Inside a robotic mower's dry box, a battery lies on the floor with the main circuit board above it. One part must hold the battery down, support the rear of the board, and carry a small sensor board.

Datum: middle of the part's seat; x forward, y left, z up, in mm.

- Seats: two posts at (0, ±76), top at z 0, for 3.9 mm screws.
- Battery: 67 long in x, 132 wide, centred at x 7, top at z -2, 390 g. A foam pad 3 thick lies on it.
- Main board: underside at z 51.5, with a hole for a 2.9 mm screw at (0, 0).
- Sensor board: underside at z 11; its 2.9 mm screw at (-14, 58), a 2.6 mm locating hole at (-6.5, 58).
- Load: a drop of 5 g, or 20 N from the battery.
- Quantity: 30,000 a year.

The battery pushes up between two posts 152 mm apart, so this is a beam. I mould it in PP-GF30 as a channel 26 mm wide and 9 high, with a 2.5 mm floor. The two side walls make it some 16 times as stiff as a flat strip of that thickness. At 20 N the stress is about 6 MPa.

Its flat underside squeezes the foam from 3 to 2 mm, which holds the pack without hard contact.

A post rises from the middle to the board. It is 9.5 mm across at the tip and widens downward for draft. It is cored from below, because a solid post would sink and cool slowly. The sensor's boss stands on the rear edge of the channel, joined by a short rib with a peg, so one screw is enough and the little board cannot turn.

The model, in CadQuery:

```python
"""Battery clamp. A channel across the battery; its post carries the rear of the main board, and a boss the small sensor board."""

import math
import cadquery as cq

WALL = 2.5
DRAFT = 1.5
CLEAR = 4.4
SMALL_PILOT = 2.3
SMALL_BOSS = 6.4
COVE = WALL / 2

SUMP_Z = 52
HANDLE_Y = 58  # a screw of the dry box's lid, in the mower's coordinates
BATTERY = (67, 132, 21)
CLAMP_X, CLAMP_Y, CLAMP_W = -62, 76, 26
CLAMP_Z = SUMP_Z + WALL + BATTERY[2] + 2
BOARD_Z = 129
POST_D, POST_DRAFT = 9.5, 1.2
HALL_SCREW_X = 11
HALL_PEG = (18.5, 2.4)
HANDLE_HALL = (-87, 88.5)  # x and z of the sensor on this clamp


def tan(degrees):
    return math.tan(math.radians(degrees))


def boss(at, d, tip, root, draft=1.0):
    """A round boss, d across at its tip."""
    h = tip - root
    return cq.Workplane(obj=cq.Solid.makeCone(d / 2 + h * tan(draft), d / 2, h, cq.Vector(at[0], at[1], root)))


def plate(inset=0.0):
    """The clamp's outline, set in by inset."""
    return (
        cq.Sketch()
        .rect(CLAMP_W - 2 * inset, 2 * CLAMP_Y + 16 - 2 * inset)
        .vertices()
        .fillet(5 - inset)
    )


def peg(d, high):
    """A locating peg with a pointed end."""
    return (
        cq.Workplane("XZ")
        .polyline([(0, 0), (d / 2, 0), (d / 2 - 0.02 * high, 0.6 * high), (d / 4, high), (0, high)])
        .close()
        .revolve(360, (0, 0), (0, 1))
    )


def sensor_boss(high):
    """A boss that high for a sensor's screw, and a rib with a peg that keeps its board from turning."""
    x, d = HALL_PEG
    length = x + d / 2 + 0.3 - HALL_SCREW_X
    rib = (
        cq.Workplane("XY")
        .center(HALL_SCREW_X + length / 2, 0)
        .rect(length, d + 0.2 + 2 * high * tan(0.6))
        .extrude(high, taper=0.6)
    )
    return boss((HALL_SCREW_X, 0), SMALL_BOSS, high, 0).union(rib).union(peg(d, 2.5).translate((x, 0, high)))


high = BOARD_Z - CLAMP_Z
hall_x, hall_high = HANDLE_HALL[0] - CLAMP_X, HANDLE_HALL[1] - CLAMP_Z

# channel
clamp = (
    cq.Workplane("XY")
    .placeSketch(plate())
    .extrude(9, taper=DRAFT)
    .faces(">Z")
    .workplane()
    .placeSketch(plate(WALL - 0.2))
    .cutBlind(WALL - 9, taper=DRAFT)
    .faces("<Z[1]")
    .edges()
    .fillet(COVE)
)

# post for the main board
clamp = (
    clamp.union(boss((0, 0), POST_D, high, 1, POST_DRAFT))
    .edges(cq.selectors.BoxSelector((-1, -1, WALL - 0.1), (1, 1, WALL + 0.1)))
    .fillet(COVE)
)

# seat of the sensor board
clamp = clamp.union(sensor_boss(hall_high).translate((hall_x, HANDLE_Y, 0)))

# screw holes, and the hollow of the post
clamp = (
    clamp.cut(cq.Workplane("XY", origin=(0, 0, high)).circle(SMALL_PILOT / 2).extrude(-9))
    .cut(boss((0, 0), POST_D - 4.4, high - 11, 0, POST_DRAFT))
    .cut(cq.Workplane("XY").pushPoints([(0, -CLAMP_Y), (0, CLAMP_Y)]).circle(CLEAR / 2).extrude(3))
    .cut(
        cq.Workplane("XY", origin=(hall_x + HALL_SCREW_X, HANDLE_Y, hall_high))
        .circle(SMALL_PILOT / 2)
        .extrude(-8.5)
    )
)

result = clamp
```
